- Carries a robot's computer and its boards, about 0.1 kg, between a leg and a shelf.
- Datum: the robot's centre, z = 0 on the table; x to the right, y to the rear.
- Computer: underside at z = 49.6, on 18 mm threaded standoffs at (-81.4, -130.8), (-81.4, -82.6), (-15.4, -127.7) and (-15.4, -85.8). A USB socket hangs to z = 45.6 at its left end.
- Leg: upright face at x = -92.1, with holes at y = -56 and -88, z = 40.
- Shelf: 12 mm standoffs hang from z = 43.6 at (40, -64) and (40, -96).
- Front beams: rear faces at y = -140. M3 screws at z = 42.5 (x = -96.5, -80.5, -12, 4) and z = 25 (x = -64, -40, -24).
- Plugging in pushes down with 20 N.
- 50,000 a year.

Everything here is a flat face with screws, in three directions, so one bent sheet joins it all. At this volume it is pierced and blanked in a die, and four flanges are then bent.

Both standoff lengths put the sheet's underside at z = 31.6. 5052-H32 aluminium, 1.5 mm thick, bends at an inside radius of 1.5 mm and takes pressed-in nuts and standoffs in 4.2 mm holes.

Two front tabs turn up and one turns down, to reach both rows of beams. The side flange meets the leg. It ends at z = 44.8, 0.8 mm below the USB socket. A wing, 53 mm deep, runs right to the shelf. It also has two 4.9 mm holes.

Held at both ends, 132 mm apart, the sheet sees 20 x 132 / 4 = 660 N·mm. Over its 86 mm depth that is about 20 MPa, far below yield. Hole centres stay at least 4.8 mm from the flanges' free edges, tab ends included, as M3 clinch nuts ask. At 4.5 mm they would be 0.3 mm short, so an edge could bulge and its nut hold less well.

The part in build123d (millimetres):

```python
"""Carrier. Bent aluminium sheet; the underside is at z = 0."""

from build123d import *

PITCH = 8
THICK = 7.8
HOLE = 4.9
X = Vector(1, 0, 0)
Y = Vector(0, 1, 0)
SHELF = 6 * PITCH  # the middle of the shelf's beams, above the table
WASHER = 0.5
STANDOFF, CLINCH_HOLE = 12, 4.2
CARRIER_THICK, CARRIER_BEND = 1.5, 1.5
CARRIER_LEVEL = SHELF - THICK / 2 - WASHER - STANDOFF  # the standoffs' heads lie flush in the carrier's underside
CARRIER_LEFT, CARRIER_FRONT, CARRIER_REAR = -12 * PITCH + THICK / 2, -140, -51
CARRIER_STEP, CARRIER_RIGHT, WING_FRONT, WING_RIGHT = -96, 8.8, -104, 48
UPPER_TABS, UPPER_TAB_HOLES = [(-101.3, -75.7), (-16.8, 8.8)], 42.5
LOWER_TAB, LOWER_TAB_HOLES, LOWER_BEAM_X = (-69, -19.2), 25, -72
LEG_SCREWS, LEG_SCREW_LEVEL = (-56, -88), 40
WING_STUDS, WING_HOLES = [(40, -64), (40, -96)], [(x, -90) for x in (16, 32)]
COMPUTER_CORNER = Vector(-96, -134)
COMPUTER_HOLES = [COMPUTER_CORNER + Vector(p) for p in ((14.6, 3.2), (14.6, 51.4), (80.6, 6.35), (80.6, 48.25))]


def carrier_side():
    return LEG_SCREWS[1] - 5, LEG_SCREWS[0] + 5


def carrier_floor():
    front, left = CARRIER_FRONT + CARRIER_BEND + CARRIER_THICK, CARRIER_LEFT + CARRIER_BEND + CARRIER_THICK
    return [(UPPER_TABS[0][0], front), (CARRIER_RIGHT, front), (CARRIER_RIGHT, WING_FRONT), (WING_RIGHT, WING_FRONT), (WING_RIGHT, CARRIER_REAR), (left, CARRIER_REAR),
            (left, CARRIER_STEP), (UPPER_TABS[0][0], CARRIER_STEP)]


def carrier_tabs():
    """The front tabs: from, to, holes as (x, distance from the floor's outer face), and up or down."""
    up, down = UPPER_TAB_HOLES - CARRIER_LEVEL, CARRIER_LEVEL + CARRIER_THICK - LOWER_TAB_HOLES
    return [*((x0, x1, [((x0 + x1) / 2 + k * PITCH, up) for k in (-1, 1)], 1) for x0, x1 in UPPER_TABS),
            (*LOWER_TAB, [(LOWER_BEAM_X + k * PITCH, down) for k in (1, 4, 6)], -1)]


FLANGE_EDGE, CARRIER_CORNER = 4.8, 1.2  # an M3 clinch nut asks for 4.8 from its hole's centre to any edge, tab ends too


def flange(length, way, height, holes):
    """A bend and its flange, along z: the sheet runs out along x and turns toward way * y."""
    t, r = CARRIER_THICK, CARRIER_BEND
    with BuildPart() as part:
        with BuildSketch():
            with Locations((0, way * (r + t))):
                Circle(r + t)
                Circle(r, mode=Mode.SUBTRACT)
            with Locations(((r + t) / 2, way * (r + t) / 2)):
                Rectangle(r + t, r + t, mode=Mode.INTERSECT)
            with Locations((r + t / 2, way * (r + t + height + FLANGE_EDGE) / 2)):
                Rectangle(t, height + FLANGE_EDGE - r - t)
        extrude(amount=length)
        fillet([e for e in part.edges().filter_by(Axis.X) if abs(e.center().Y) > height], CARRIER_CORNER)
        with Locations(*((r + t / 2, way * height, z) for z in holes)):
            Cylinder(CLINCH_HOLE / 2, 2 * t, rotation=(0, 90, 0), mode=Mode.SUBTRACT)
    return part.part


t, r = CARRIER_THICK, CARRIER_BEND
outer = r + t
front, left = CARRIER_FRONT + outer, CARRIER_LEFT + outer
with BuildPart() as part:
    with BuildSketch() as floor:
        with BuildLine():
            Polyline(*carrier_floor(), close=True)
        make_face()
        fillet([v for v in floor.vertices() if v.Y > front + 1 and not (v.X < 0 and v.Y > CARRIER_REAR - 1)], CARRIER_CORNER)
    extrude(amount=t)
    for x0, x1, holes, way in carrier_tabs():
        add(Plane((x0, front, 0 if way > 0 else t), x_dir=-Y, z_dir=X).location * flange(x1 - x0, -way, holes[0][1], [h[0] - x0 for h in holes]))
    y0, y1 = carrier_side()
    add(Plane((left, y0, 0), x_dir=-X, z_dir=Y).location * flange(y1 - y0, 1, LEG_SCREW_LEVEL - CARRIER_LEVEL, [y - y0 for y in LEG_SCREWS]))
    with Locations(*COMPUTER_HOLES, *WING_STUDS):
        Cylinder(CLINCH_HOLE / 2, 2 * t, mode=Mode.SUBTRACT)
    with Locations(*WING_HOLES):
        Cylinder(HOLE / 2, 2 * t, mode=Mode.SUBTRACT)

result = part.part
```
